Inside a suction pool cleaner, an inner cover shuts off the base's leg openings so that slight suction under the head holds it down. From the hose axis at floor level, it sits on the base plate at z 8.5 with three posts at radius 70 mm (90°, 230°, 310°), tops at z 13 for 3.5 mm screws, inside ballast pots that begin 85.7 mm out; a turbine housing 37 mm wide rises through it from y -53 to 43.5, its back rounded to a radius of 33.5 mm about y 10, z 42, with a hinge boss 44 x 8 mm at y -42. The cover is lowered over the housing's round outlet on the hose axis, 38.5 mm across and 40 mm over its O-ring. It must also clear feet that rise to about z 39 at x ±26.6 as far back as y 69, keep down a gear whose hub ends at z 48 at (41.5, -4.7), and keep in a 70 mm pin along x at y -43, z 35; 30,000 a year.

The cover sees only slight suction but has an awkward set of things to clear and to keep in place, so one moulded piece should do it all. PP is cheap, tough and indifferent to pool water.

The body is a cone with a 2.2 mm wall, 166 mm across at the foot, which leaves over 2 mm to the pots. Its flat top at z 76 is cut by a slot that draft widens from 38 mm at z 42 to 38.7 mm at the top. It passes the housing with 0.5 to 0.9 mm on each side; a wider slot would leak away the suction. The slot ends at y 43, yet clears the housing's round back by over 1 mm, since the cover's wall there lies above z 52. The outlet passes the top with under 0.1 mm on each side, so the edges of a tight moulding must spring a little, and the O-ring should go on only after the cover. Two blisters, 16 mm wide and reaching up to z 43, give the raised feet room at the back.

Studs moulded inside replace separate retainers. One ends 0.4 mm above the gear's hub, and two stand 1 mm off the pin's ends. Three bosses take the screws. The cone also has fifteen swirling ribs and a ring of 28 holes of 2 mm. The mould parts at the rim.

CAD program (CadQuery, mm):

```python
"""Bell. A suction cup over the legs' openings, close round the turbine's housing. One stud inside it keeps the lay gear down, and two keep the levers' pin in."""

from math import cos, hypot, radians, sin, tan
import cadquery as cq

WALL = 2.5
DRAFT = 0.6  # degrees, on the screw bosses, their holes and the slot
PLAY = 0.3  # endwise, between the housing's bush boss and the eccentric beside it
RIM_Z = 6
SIDE_PLAY = 0.4
SCREW_L = 16
PILOT_D = 2.8
SCREW_BOSS_D = 7
BELL_D, BELL_EDGE_Z, BELL_EDGE_R, BELL_WALL = 166, 23, 12, 2.2
BELL_TOP_D, BELL_Z, BELL_SCREW_R, BELL_SCREW_Z, BELL_PLAY = 48, 76, 70, 13, 0.5
BELL_RIBS, RIB_SWIRL, RIB_ROWS = 15, 10, [(30, 2.6, 2), (50, 2.8, 4.5), (72, 1.8, 0.3)]  # radius, width, height
BELL_HOLES, BELL_HOLE_D, BELL_HOLE_R = 30, 2, 75
BLISTER_W, BLISTER_FRONT, BLISTER_BACK, BLISTER_Z, BLISTER_R = 16, 40, 73, 43, 4  # at the bell's back, over the raised shoes
PIVOT_PIN_PLAY = 1  # from each end of the levers' pin to a stud of the bell
HOUSING_W = 32
ROTOR_Y = 10
ROTOR_Z = 42
ROTOR_R = 24
ROTOR_GAP = 7
BUSH_L = 8
BUSH_FLANGE_T = 1
ECCENTRIC_L = 6.6
LEVER_Y = -43
LEVER_Z = 35
PIN_D = 4
PIN_L = 40
PIVOT_PIN_L = 70
MODULE = 1
MESH_PLAY = 0.15
WORM_D = 11
WORM_L = 12.5
LAY_TEETH = 18
LAY_X = 41.5
LAY_FLOOR = 1.5
CAM_Z = 23
BOX_FRONT = -50.5
HINGE_Y = -42
BASE_Z = RIM_Z + WALL
DUCT, CHAMBER = HOUSING_W / 2, ROTOR_R + ROTOR_GAP
BOSS_X = DUCT + BUSH_L - BUSH_FLANGE_T
ECCENTRIC_X = BOSS_X + PLAY
LEG_X = ECCENTRIC_X + ECCENTRIC_L / 2
LAY_Y = ROTOR_Y - (WORM_D + MODULE * LAY_TEETH) / 2 - MESH_PLAY
LAY_Z = CAM_Z - WORM_L / 2
LAY_L = RIM_Z + LAY_FLOOR + PIN_L + 0.5 - LAY_Z  # its hub stands over its pin
BELL_SCREWS = [(BELL_SCREW_R * cos(radians(a)), BELL_SCREW_R * sin(radians(a)), BELL_SCREW_Z) for a in (90, 230, 310)]


def slope(degrees_):
    return tan(radians(degrees_))


def turned(points, rounds=()):
    """The solid that the outline (r, z) sweeps about z; rounds: (number of a corner, radius)."""
    section = cq.Sketch().polygon([*points, points[0]])
    for corner, radius in rounds:
        nearest = cq.selectors.NearestToPointSelector((*points[corner], 0))
        section = section.reset().vertices(nearest).fillet(radius).reset()
    return cq.Workplane("XZ").placeSketch(section).revolve(360, (0, 0, 0), (0, 1, 0))


def cones(points, radius, height, draft):
    """Upright cones that start at the points with the radius and widen upwards by the draft."""
    cone = cq.Solid.makeCone(radius, radius + height * slope(draft), height)
    return cq.Workplane("XY").pushPoints(points).eachpoint(lambda loc: cone.moved(loc))


def pilots(points, depth):
    """The cored holes for tapping screws; they have their nominal size half-way along the thread."""
    mouth = PILOT_D / 2 + (SCREW_L - WALL) / 2 * slope(DRAFT)
    return cones(points, mouth, depth, -DRAFT)


BELL_SLOPE = (BELL_Z - BELL_EDGE_Z) / (BELL_D - BELL_TOP_D) * 2


def bell_body(inset):
    drop, r = inset * hypot(1, BELL_SLOPE), BELL_D / 2 - inset
    cone = lambda radius: BELL_Z - drop - (radius - BELL_TOP_D / 2) * BELL_SLOPE
    top = BELL_TOP_D / 2 - (drop - inset) / BELL_SLOPE
    height = BLISTER_Z - inset - BASE_Z
    spread = height * slope(1)  # of the blisters, at their foot
    outline = (
        cq.Sketch()
        .push([(side * LEG_X, (BLISTER_FRONT + BLISTER_BACK) / 2 - inset) for side in (1, -1)])
        .rect(BLISTER_W - 2 * inset + 2 * spread, BLISTER_BACK - BLISTER_FRONT + 2 * spread)
        .reset()
        .vertices()
        .fillet(BLISTER_R + 0.5 - inset + spread)
        .reset()
    )
    blisters = (
        cq.Workplane("XY", origin=(0, 0, BASE_Z))
        .placeSketch(outline)
        .extrude(height, taper=1)
        .edges(">Z")
        .fillet(BLISTER_R - inset)
    )
    cup = turned(
        [(0, BASE_Z), (r, BASE_Z), (r - 0.4, cone(r - 0.4)), (top, BELL_Z - inset), (0, BELL_Z - inset)],
        [(2, BELL_EDGE_R - inset), (3, 3 - inset)],
    )
    return cup.union(blisters)


def slot(width, front, back):
    """An opening from the rotor's axis up through the bell's top, wider upwards."""
    height = BELL_Z - ROTOR_Z
    spread = 2 * height * slope(DRAFT)
    return (
        cq.Workplane("XY", origin=(0, (front + back) / 2, ROTOR_Z))
        .rect(width, back - front)
        .workplane(offset=height)
        .rect(width + spread, back - front + spread)
        .loft(ruled=True)
    )


holes = [(BELL_HOLE_R * cos(radians(a)), BELL_HOLE_R * sin(radians(a))) for a in (i * 360 / BELL_HOLES for i in range(BELL_HOLES))]
holes = [(x, y) for x, y in holes if y < BLISTER_FRONT or abs(abs(x) - LEG_X) > BLISTER_W / 2]

sections = []
for r, width, high in RIB_ROWS:
    turn = RIB_SWIRL * (RIB_ROWS[-1][0] - r) / (RIB_ROWS[-1][0] - RIB_ROWS[0][0])
    foot = BELL_Z - (r - BELL_TOP_D / 2) * BELL_SLOPE - 1
    corners = [(-width / 2, foot), (width / 2, foot), (0.6, foot + 1 + high), (-0.6, foot + 1 + high)]
    section = cq.Wire.makePolygon([cq.Vector(r, y, z) for y, z in corners], close=True)
    sections.append(section.moved(cq.Location(cq.Vector(0, 0, 0), cq.Vector(0, 0, 1), turn)))
rib = cq.Workplane(obj=cq.Solid.makeLoft(sections))

keepers = [(side * ((PIVOT_PIN_L + PIN_D) / 2 + PIVOT_PIN_PLAY), LEVER_Y, LEVER_Z - PIN_D / 2) for side in (1, -1)]
hollow = (
    bell_body(BELL_WALL)
    .cut(cones(BELL_SCREWS, SCREW_BOSS_D / 2, 30, DRAFT))
    .cut(cones([(LAY_X, LAY_Y + PIN_D / 2, LAY_Z + LAY_L + SIDE_PLAY), *keepers], PIN_D / 2, 15, 1))
)

bell = bell_body(0)
for i in range(BELL_RIBS):
    bell = bell.union(rib.rotate((0, 0, 0), (0, 0, 1), -6 + i * 360 / BELL_RIBS))
front, back = BOX_FRONT - WALL - BELL_PLAY, ROTOR_Y + CHAMBER + WALL - BELL_PLAY
hinge = PIN_D / 2 + 2 + BELL_PLAY
bell = (
    bell.cut(hollow)
    .cut(pilots(BELL_SCREWS, SCREW_L + 1))
    .cut(cq.Workplane("XY").pushPoints(holes).circle(BELL_HOLE_D / 2).extrude(BELL_Z))
    .cut(slot(HOUSING_W + 2 * (WALL + BELL_PLAY), front, back))
    .cut(slot(PIN_L + 4 + 2 * BELL_PLAY, HINGE_Y - hinge, HINGE_Y + hinge))
)

result = bell
```
